- This part is the seat of a robot arm on a welded tube base.
- Datum: the arm's vertical axis, and the top of the base tubes.
- Above: a plate 460 mm square, held by four M16 screws on a 400 mm square. The screws reach 23 mm below the plate's underside.
- Below: tubes 80 mm wide. Two run lengthwise, centred 200 mm to each side; two run across, centred 152 mm in front and 200 mm behind. They close off the underside at every screw.
- Around it: a 5 mm deck on the same tubes, which can be cut out to suit.
- Load: 3.5 kN of weight and a tilting moment of 3,270 N m from any side.
- Quantity: 60 a year.

Tubes lie under all four screws, so no nut can be fitted there. The pad must hold the whole thread itself. At 25 mm thick it takes the 23 mm of screw and leaves 2 mm before the tube. Tilting over a corner pulls the worst screw with 3,270/(2 × 0.283) = 5.8 kN, which is little for an M16.

The pad is laser cut from S235 plate, 500 mm square with 20 mm corners, and tapped in a jig. That size covers the upper plate by 20 mm all round and reaches over all four tubes, so it can be welded straight to them. It is let into the deck and stands 20 mm above it; a pad on top of the deck would pass its load through 5 mm sheet.

The 200 mm hole in the middle lies clear of every tube and screw, and saves 6 kg.

The model, in FreeCAD:

```python
"""Arm pad."""

import FreeCAD as App
import Part
from FreeCAD import Vector

DECK_T = 5
PAD_T = 20
ARM_PAD = 500
PEDESTAL_BOLTS = 400


def both(half, middle=0):
    return (middle - half, middle + half)


def hole(shape, d, z0, z1, at=((0, 0),)):
    return shape.cut([Part.makeCylinder(d / 2, z1 - z0, Vector(x, y, z0)) for x, y in at])


def square_bolts(pitch):
    return [(x, y) for x in both(pitch / 2) for y in both(pitch / 2)]


def arm_pad(z0, z1, r=20):
    box = Part.makeBox(ARM_PAD, ARM_PAD, z1 - z0, Vector(-ARM_PAD / 2, -ARM_PAD / 2, z0))
    corners = [
        e for e in box.Edges
        if abs(e.Vertexes[0].X - e.Vertexes[1].X) < 1e-6
        and abs(e.Vertexes[0].Y - e.Vertexes[1].Y) < 1e-6
    ]
    return box.makeFillet(r, corners)


t = DECK_T + PAD_T
pad = arm_pad(0, t)
pad = hole(pad, 16, 0, t, square_bolts(PEDESTAL_BOLTS))
pad = hole(pad, 200, 0, t)

result = pad
Part.show(result)
```
